This shield closes the front of a blood analyzer, keeps room light off its optics and hands off its arms, yet lets staff watch. With x from the cabinet's left side, y rearward from its front face and z from the bench, it fills the space from a post ending at x 25 to a display at x 476, above a panel ending at z 209.5, and swings up 100 degrees on two 1.2 N m friction hinges at x 45 and 456, whose axis is at y 42, z 491.5 and whose leaves rest on it at z 486, with M4 holes 18 mm apart at y 29.5. Their screws end in nuts in a 2 mm steel strip, which is bonded under the shield's top from x 29.5 to 472 and from y 6 to 38. A cap piercer reaches y -38 from x 328 to 417 up to z 393, a probe head comes out above it at x 340 to y -36, and the head's column to y -6 at z 476, a sampler hood takes x 320 to 425 up to z 253, and a small door at x 167 to 309, up to z 322, must stay shut as the shield rises; 400 a year.

Dark acrylic dims the room's light and can still be seen through. A flat sheet can't do it, because the piercing parts stand 38 mm out, so the shield is moulded, 3 mm thick, with its draft along the front-to-rear direction.

Over the moving parts the front swells by up to 57 mm between x 272 and 470, and clears them by about 2 mm at the closest. Below z 256 it is cut away for the sampler hood, with 1 mm on each side. The top runs back to y 40 and carries the hinges. The steel strip under it takes their screws and spreads their torque along it: on bare acrylic, 1.2 N m over a leaf's 32 mm would bend the top at 25 MPa, enough to craze it in time.

The door's opening has a 4 mm ledge behind its left edge. The door lies on it and rises with the shield. A tapered wall behind the left edge stiffens the flat part.

The shield weighs about 0.6 kg, with its weight some 150 mm from the axis, and the strip 0.2 kg, some 20 mm from it. That is 0.9 N m against 2.4 N m from the hinges, so it stays where it is left. The hinge holes are drilled afterwards. Acrylic crazes in alcohol, so it needs an alcohol-free wipe.

The model, in build123d:

```python
"""Light shield."""

import math
from dataclasses import dataclass
from functools import cache
from build123d import *

RIGHT = (1, 0, 0)
REAR = (0, 1, 0)
UP = (0, 0, 1)
CUT = Mode.SUBTRACT
ON_BASE = (Align.CENTER, Align.CENTER, Align.MIN)
CLEARANCE = {2: 2.4, 2.9: 3.4, 3: 3.4, 4: 4.5, 5: 5.5, 6: 6.6}  # hole for each screw size
DRAFT = 1  # degrees, on moulded walls
SLOPE = math.tan(math.radians(DRAFT))


def at(x=0, y=0, z=0, up=UP, along=None):
    """A place whose z axis points along up, and whose x axis points along along."""
    return Plane((x, y, z), x_dir=along or (REAR if abs(up[0]) > 0.9 else RIGHT), z_dir=up).location


def grid(xs, ys, zs=(0,)):
    return [(x, y, z) for x in xs for y in ys for z in zs]


def row(first, pitch, count):
    return [first + pitch * k for k in range(count)]


def centred(pitch, count=2, middle=0):
    return row(middle - pitch * (count - 1) / 2, pitch, count)


def across(axis, level):
    """The sketch plane across an axis: it shows (y, z) for x, (x, z) for y and (x, y) for z."""
    return {"x": Plane.YZ.offset(level), "y": Plane.XZ.offset(-level), "z": Plane.XY.offset(level)}[axis]


ALONG = {"x": RIGHT, "y": REAR, "z": UP}


def block(x0, x1, y0, y1, z0, z1, mode=Mode.ADD):
    with Locations(((x0 + x1) / 2, (y0 + y1) / 2, (z0 + z1) / 2)):
        Box(abs(x1 - x0), abs(y1 - y0), abs(z1 - z0), mode=mode)


def rounds(places, d, z0, z1, mode=Mode.ADD):
    """A cylinder from z0 to z1 along the z axis of each place."""
    with Locations(*[(p if isinstance(p, Location) else at(*p)) * Pos(0, 0, min(z0, z1)) for p in places]):
        Cylinder(d / 2, abs(z1 - z0), align=ON_BASE, mode=mode)


def bores(places, d, z0, z1):
    rounds(places, d, z0, z1, CUT)


def outline(points, plane=Plane.XY):
    """A sketch through corners (u, v) or (u, v, radius)."""
    with BuildSketch(plane) as sketch:
        Polygon(*[p[:2] for p in points], align=None)
        for p in points:
            if len(p) > 2 and p[2]:
                fillet(sketch.vertices().sort_by_distance((p[0], p[1], 0))[0], p[2])
    return sketch.sketch


def corners(u0, u1, v0, v1, radius=0):
    return [(u0, v0, radius), (u1, v0, radius), (u1, v1, radius), (u0, v1, radius)]


def prism(axis, start, end, points, mode=Mode.ADD):
    extrude(outline(points, across(axis, start)), end - start, dir=ALONG[axis], mode=mode)


def drafted(axis, start, end, u0, u1, v0, v1, radius=0, mode=Mode.ADD, slope=SLOPE):
    """A moulded block or pocket: its size holds at start, and it narrows toward end."""
    lean = slope * abs(end - start)
    small = corners(u0 + lean, u1 - lean, v0 + lean, v1 - lean, radius and max(radius - lean, 0.3))
    loft([outline(corners(u0, u1, v0, v1, radius), across(axis, start)), outline(small, across(axis, end))], ruled=True, mode=mode)


@dataclass
class Screws:
    """A pattern of like screws. Each place lies under a head, and its z axis points to the driver."""
    head: str
    d: float
    length: float
    places: list

    @property
    def name(self):
        return f"{self.head} screw {'' if self.head == 'Tapping' else 'M'}{self.d}x{self.length}"

    def seen_from(self, frame):
        return Screws(self.head, self.d, self.length, [frame * p for p in self.places])


def screws(d, length, up, points, head="Button"):
    return Screws(head, d, length, [at(*p, up=up) for p in points])


def clearance(*patterns):
    for pattern in patterns:
        bores(pattern.places, CLEARANCE[pattern.d], -pattern.length, 0)


TOP = 492
WALL = 3
SHIELD_X, SHIELD_Z = (26, 474), (207, 486)
HOOD_X = (320, 425)
HINGE_LONG = 32
HINGE_AXIS = (42, SHIELD_Z[1] + 5.5)
HINGE_PITCH = (25, 18)
HINGES_X = (SHIELD_X[0] + 3 + HINGE_LONG / 2, SHIELD_X[1] - 2 - HINGE_LONG / 2)
FIXED_LEAVES = [at(x, *HINGE_AXIS) for x in HINGES_X]
MOVING_LEAVES = [place * Rot(DRAFT, 0, 0) for place in FIXED_LEAVES]
MOVING_LEAF_SCREWS = screws(4, 12, UP, grid(centred(HINGE_PITCH[1]), [-HINGE_PITCH[0] / 2], [-0.5]), "Countersunk")
DOOR_X = (166, 318)
DOOR_TOP = 327.5
DOOR_Y = (-1, 2)
SWELL_X, SWELL_LOW, PAD_X, PAD_TOP, PAD_HIGH = (272, 470), 256, (322, 424), 385, 2
SWELL_ROWS = [(SWELL_LOW - 2, 30, 55, 10), (472, 19, 46, 3), (483, 5, 8, 1)]  # z, depth at the sides, depth at the crown, lean of the sides
DOOR_EDGE = 310
LEDGE_WIDE, LEDGE_Z = 4, (215, 240)  # the door lies on a ledge behind its left edge, also while the shield is up
SEAM_Z, SEAM_WIDE, SEAM_DEEP = 253, 1, 0.3  # a line across shield and door, level with the foot of the swell
SHIELD_TAB = (SHIELD_X[0] - 3, 275)  # the left edge laps over the post up to here
RETURN_WALL = ((5, SHIELD_TAB[1] + 3), (HINGE_AXIS[0] - 4, SHIELD_Z[1] - 12))  # (y, z): a tapered wall behind the left edge stiffens the flat front


def swell(inset, forward=0):
    x0, x1 = SWELL_X[0] + inset, SWELL_X[1] - inset
    with BuildPart() as body:
        for k, (z, side, crown, lean) in enumerate(SWELL_ROWS):
            with BuildSketch(across("z", z - inset * (0, 0.7, 1)[k])):
                with BuildLine():
                    front = inset * (1, 1, 0.3)[k] - forward
                    Polyline((x0 + lean, front - side), (x0, inset - 1), (x1, inset - 1), (x1 - lean, front - side))
                    ThreePointArc((x1 - lean, front - side), ((x0 + x1) / 2, front - crown), (x0 + lean, front - side))
                make_face()
        loft(ruled=True)
    return body.part


def shield_swell(inset):
    """The swell with its raised panel, less the recess for the small door."""
    with BuildPart() as pad:
        add(swell(inset, PAD_HIGH))
        prism("y", -70, -10, corners(PAD_X[0] + inset, PAD_X[1] - inset, 240, PAD_TOP - inset, 2), Mode.INTERSECT)
    with BuildPart() as body:
        add(swell(inset))
        add(pad.part)
        drafted("y", -70, 10, 200, DOOR_X[1] + 2.3 + inset, 200, DOOR_TOP + 2.3 + inset, 22 + inset, CUT)
        prism("x", 200, 500, [(10, 200), (10, SWELL_LOW + inset), (-70, SWELL_LOW + inset + 80 * SLOPE), (-70, 200)], CUT)
    return body.part


@cache
def shield_outside():
    back = HINGE_AXIS[0] - 2
    with BuildPart() as body:
        drafted("y", back, -WALL, SHIELD_X[0] - 0.7, SHIELD_X[1] + 0.7, SHIELD_Z[0] - 0.7, SHIELD_Z[1] - 2 * SLOPE)
        fillet(body.edges().filter_by(Axis.X).group_by(Axis.Y)[0].sort_by(Axis.Z)[-1], 2)
        prism("y", -WALL, 0, [(SHIELD_TAB[0], SHIELD_Z[0], 1), (SHIELD_X[0] + 2, SHIELD_Z[0]), (SHIELD_X[0] + 2, SHIELD_TAB[1]), (SHIELD_TAB[0], SHIELD_TAB[1], 1)])
        block(SHIELD_TAB[0], DOOR_X[0], -WALL, SEAM_DEEP - WALL, *centred(SEAM_WIDE, 2, SEAM_Z), CUT)
        add(shield_swell(0))
    return body.part


@cache
def shield_moulding():
    under = SHIELD_Z[1] - WALL - HINGE_AXIS[0] * SLOPE
    (foot, knee), inner = RETURN_WALL, SHIELD_X[0] + WALL
    with BuildPart() as wall:
        prism("x", 0, inner, [(0, foot[1] - 1), foot, knee, (knee[0] - 1, TOP), (0, TOP)])
        prism("z", 0, TOP, [(inner, 0), (inner - 50 * SLOPE, 50), (inner, 50)], CUT)
    with BuildPart() as room:
        prism("x", 0, 500, [(0, 0), (0, under), (50, under + 50 * SLOPE), (50, 0)])
        add(wall.part, mode=CUT)
    with BuildPart() as shield:
        add(shield_outside())
        add(room.part, mode=CUT)
        add(shield_swell(WALL), mode=CUT)
        prism("y", -WALL - 0.01, 0, corners(DOOR_X[0], DOOR_EDGE, 200, DOOR_TOP), CUT)
        prism("y", -WALL - 0.01, 0, corners(DOOR_X[1] + 1, HOOD_X[1] + 1, 200, SWELL_LOW + 0.2), CUT)
        prism("z", SWELL_LOW - 1, SWELL_LOW + 6, [(HOOD_X[0] + 4, 1), (HOOD_X[0] + 5, -41), (HOOD_X[1] - 3.5, -41), (HOOD_X[1] - 2.5, 1)], CUT)  # for probe and piercer
        drafted("y", 0, DOOR_Y[1] + WALL, DOOR_X[0] - WALL, DOOR_X[0] + LEDGE_WIDE, *LEDGE_Z)
        drafted("y", 0, DOOR_Y[1], DOOR_X[0], DOOR_EDGE, 200, DOOR_TOP, mode=CUT)
    return shield.part


with BuildPart() as shield:
    add(shield_moulding())
    clearance(*[MOVING_LEAF_SCREWS.seen_from(place) for place in MOVING_LEAVES])

result = shield.part
```
